An animatronic lizard's lower jaw is lined by this soft, coloured piece, which holds the lower teeth and makes room for the tongue. Measured ahead of the jaw's hinge, it runs from 70 to 541, lies in a 6 mm recess along a lip line that drops from 3 below the hinge at the rear to 99 below at the front, and reaches 170 each side of the middle. The tongue hangs from the upper jaw, is up to 60 wide, and dips as much as 19 below the lining's surface when the mouth is shut; 32 rubber teeth, 6.5 mm thick and 23 apart along the lining's edge, stand 11 inside it on a band 20 wide and 3 thick that ends 180 ahead of the hinge. Twenty are needed a year.

A flat lining would press on the tongue each time the jaw shuts. This one therefore has a bed sunk in its middle, 379 long, about 140 wide and up to 34 deep. Where the tongue dips by 19 mm, roughly 15 mm stay free beneath it.

The piece is moulded in pink foam, which makes the bed and the gum in one shape and stays soft to the touch. The gum is 8 mm thick, with 6 in the recess and 2 proud. The bed's wall is 6 mm and bulges down into the hollow jaw.

The teeth are pushed up through 6.6 mm sockets from below. Their band fits a rebate 3 mm deep in the underside, and is trapped when the lining is glued to the jaw. The sockets follow the edge at the given 11 mm.

The part in CadQuery (millimetres):

```python
"""Mouth floor, drawn where it lies in the lizard: the head points to -y, z is up, and the jaw's hinge is at y = -570, z = 775."""

import cadquery as cq

LOWER_LIP = [(-1160, 684), (-1100, 674), (-1040, 673), (-965, 686), (-895, 711), (-836, 737), (-776, 755), (-635, 773), (-612, 778.5), (-572, 778.5), (-500, 727)]
LOWER_GUM = [(0, -1111), (22, -1106), (41, -1089), (65, -1040), (86, -965), (108, -895), (140, -800), (165, -710), (170, -640)]
GUM, GUM_PROUD = 8, 2
TROUGH = [(-1035, 14, 3), (-1000, 34, 12), (-930, 48, 24), (-830, 62, 34), (-740, 70, 34), (-680, 56, 24), (-656, 30, 8)]  # y, half width, depth
TOOTH_D = 6.5
TOOTH_PITCH = 23
TOOTH_LENGTHS = (*[20] * 9, 16, *[12] * 4, 9, 7)
TOOTH_BAND = (20, 3, -750)  # the band that a jaw's teeth grow from, behind the lining: width, thickness, rear end


def side_prism(profile, half_width=300):
    """A side profile of (y, z) corners, drawn out across the lizard."""
    return cq.Workplane("YZ", origin=(-half_width, 0, 0)).polyline(profile).close().extrude(2 * half_width)


def on_line(line, y):
    (y0, z0), (y1, z1) = next(pair for pair in zip(line, line[1:]) if y <= pair[1][0])
    return z0 + (z1 - z0) * (y - y0) / (y1 - y0)


def gum_slab(lip, gum, way):
    """The lining of a jaw, sunk into the foam behind the lip; way is 1 for the upper jaw."""
    profile = [(y, z - way * GUM_PROUD) for y, z in lip] + [(y, z + way * (GUM - GUM_PROUD)) for y, z in lip[::-1]]
    return (
        cq.Workplane("XY", origin=(0, 0, 600))
        .spline([(-x, y) for x, y in gum[:0:-1]] + gum)
        .close()
        .extrude(250)
        .intersect(side_prism(profile))
    )


def gum_edge(gum):
    return cq.Edge.makeSpline([cq.Vector(-x, y) for x, y in gum[:0:-1]] + [cq.Vector(x, y) for x, y in gum])


def inside_gum(edge, along, depth):
    return edge.positionAt(along) + cq.Vector(0, 0, 1).cross(edge.tangentAt(along)) * depth


def tooth_places(lip, gum, way):
    """The place of each tooth of a jaw. The lower row stands further in and, but for the foremost few, between the upper teeth."""
    edge, places = gum_edge(gum), []
    for k in range(len(TOOTH_LENGTHS)):
        along = 0.5 + (k + 0.5) * TOOTH_PITCH / edge.Length()
        spot = inside_gum(edge, along, 7 if way > 0 else 11)
        for side in (1, -1):
            places.append((side * spot.x, spot.y, on_line(lip, spot.y) - way * GUM_PROUD))
    return places


LOWER_JAW = (LOWER_LIP[:-1], LOWER_GUM, -1)


def band_room(lip, gum, way):
    """The rebate in the back of a lining that the teeth's band lies in."""
    (width, thickness, end), edge = TOOTH_BAND, gum_edge(gum)
    face = GUM - GUM_PROUD - thickness
    inside = (
        cq.Workplane("XY", origin=(0, 0, 600))
        .polyline([inside_gum(edge, k / 24, width).toTuple()[:2] for k in range(25)])
        .close()
        .extrude(250)
    )
    return (
        side_prism([(y, z + way * face) for y, z in lip] + [(y, z + way * GUM) for y, z in lip[::-1]])
        .cut(side_prism([(end, 600), (0, 600), (0, 900), (end, 900)], 400))
        .cut(inside)
    )


def tooth_sockets(jaw):
    return cq.Workplane("XY").pushPoints(tooth_places(*jaw)).cylinder(4 * GUM, TOOTH_D / 2 + 0.05)


def trough(wall):
    """The bed of the tongue, or with a wall what lies round it."""
    sections = []
    for k, (y, half_width, depth) in enumerate(TROUGH):
        end = wall * ((k == len(TROUGH) - 1) - (k == 0))
        center = cq.Vector(0, y + end, on_line(LOWER_LIP, y) + GUM_PROUD + 4)
        sections.append(
            cq.Wire.makeEllipse(half_width + wall, depth + 4 + wall, center, cq.Vector(0, -1, 0), cq.Vector(1, 0, 0))
        )
    return cq.Workplane(obj=cq.Solid.makeLoft(sections))


def over_lip(lip, rise):
    return side_prism([*((y, z + rise) for y, z in lip), (lip[-1][0], 900), (lip[0][0], 900)])


floor = (
    trough(6)
    .cut(over_lip(LOWER_LIP[:-1], GUM_PROUD))
    .union(gum_slab(*LOWER_JAW))
    .cut(trough(0))
    .cut(band_room(*LOWER_JAW))
    .cut(tooth_sockets(LOWER_JAW))
)

result = floor
```
